- Carries a robot's elbow drive from a belt pulley into a strain wave reducer.
- Datum: the reducer's mounting face; plus is into the reducer.
- Pulley: 12 mm bore, 4 mm key, 10 mm wide, centred at −24.5 mm.
- Fixed bearing 12 × 28 × 8 mm, from −15.5 to −7.5 mm.
- Lip seal for a 15 mm shaft, from −5.5 to −0.5 mm; grease on the reducer's side.
- The reducer's input hub: 12 mm bore, 4 mm key, from 0.5 to 19 mm.
- Floating bearing 8 × 19 × 6 mm in the reducer's output, from 29 to 35 mm.
- 4,000 rpm, 3.2 N m at peak, belt pull 250 N.
- 4,000 a year.

Five neighbours sit on one axis, so the shaft steps down from a collar in the middle and everything slides on from its own end. It is turned from C45 and 66 mm long.

The 15 mm collar does three jobs: it backs the fixed bearing, stops the reducer's hub and runs under the seal. It needs induction hardening and grinding, since a lip would wear a groove into soft steel.

Both bearing seats are ground 0.006 mm oversize for a light press. The lengths under pulley and hub are 11.98 mm, so those slip on. Each has a closed key seat, 10 mm long and 2.5 mm deep.

The belt pulls 13 mm outside the fixed bearing's middle: 250 × 13 / 170 mm³ = 19 MPa in the 12 mm section, low for C45.

CAD program (FreeCAD, mm):

```python
"""Input shaft 3."""

import FreeCAD as App
import Part
from FreeCAD import Vector

KEYWAY = {2: (1.2, 1), 3: (1.8, 1.4), 4: (2.5, 1.8), 5: (3, 2.3), 6: (3.5, 2.8)}  # DIN 6885: depth in the shaft and in the hub
LEAD_IN = 0.5
TIGHT, SNUG, K5 = 0.03, 0.01, 0.006  # interference of a key in its seat, play on the radius under pulley and hub, and interference of a bearing's ring
BEARINGS = {"686": (6, 13, 5), "698": (8, 19, 6), "6001": (12, 28, 8), "6808": (40, 52, 7)}
INPUT_3 = dict(bearing=BEARINGS["6001"], nose=BEARINGS["698"], seat=-15.5, outer=-31, inner=29, collar=15,
               key=4, key_length=10, keys=(-24.5, 10))


def turned(*outline):
    """A body of revolution about z, from (radius, z) corners."""
    points = [Vector(r, 0, z) for r, z in outline]
    section = Part.Face(Part.makePolygon(points + points[:1]))
    return section.revolve(Vector(0, 0, 0), Vector(0, 0, 1), 360)


def shaft_seats(shaft):
    """Radius, from and to of what is ground: the seats of the fixed bearing, of the seal's lip and of the floating bearing."""
    shoulder = shaft["seat"] + shaft["bearing"][2]
    return [((shaft["bearing"][0] + K5) / 2, shaft["seat"] - LEAD_IN, shoulder),
            (shaft["collar"] / 2, shoulder, LEAD_IN),
            ((shaft["nose"][0] + K5) / 2, shaft["inner"], shaft["inner"] + shaft["nose"][2])]


def shaft_outline(shaft):
    (tight, _, shoulder), (collar, _, _), (nose, _, tip) = shaft_seats(shaft)
    seat, outer, inner = shaft["seat"], shaft["outer"], shaft["inner"]
    slip = shaft["bearing"][0] / 2 - SNUG
    return [(0, outer), (slip - LEAD_IN, outer), (slip, outer + LEAD_IN), (slip, seat - LEAD_IN), (tight, seat), (tight, shoulder),
            (collar, shoulder), (collar, -LEAD_IN), (collar - LEAD_IN, LEAD_IN), (slip, LEAD_IN), (slip, inner - 0.3), (slip - 0.3, inner),
            (nose, inner), (nose, tip - LEAD_IN), (nose - LEAD_IN, tip), (0, tip)]


def key_seats(shaft):
    x = shaft["bearing"][0] / 2 - KEYWAY[shaft["key"]][0]
    r = (shaft["key"] - TIGHT) / 2  # DIN 6885, P9
    seats = []
    for z in shaft["keys"]:
        low = z - shaft["key_length"] / 2 + r
        high = z + shaft["key_length"] / 2 - r
        a, b, c, d = Vector(x, -r, low), Vector(x, -r, high), Vector(x, r, high), Vector(x, r, low)
        slot = Part.Wire([
            Part.LineSegment(a, b).toShape(),
            Part.Arc(b, Vector(x, 0, high + r), c).toShape(),
            Part.LineSegment(c, d).toShape(),
            Part.Arc(d, Vector(x, 0, low - r), a).toShape(),
        ])
        seats.append(Part.Face(slot).extrude(Vector(shaft["key"], 0, 0)))
    return seats


shaft = INPUT_3

part = turned(*shaft_outline(shaft))
for seat in key_seats(shaft):
    part = part.cut(seat)

result = part
Part.show(result)
```
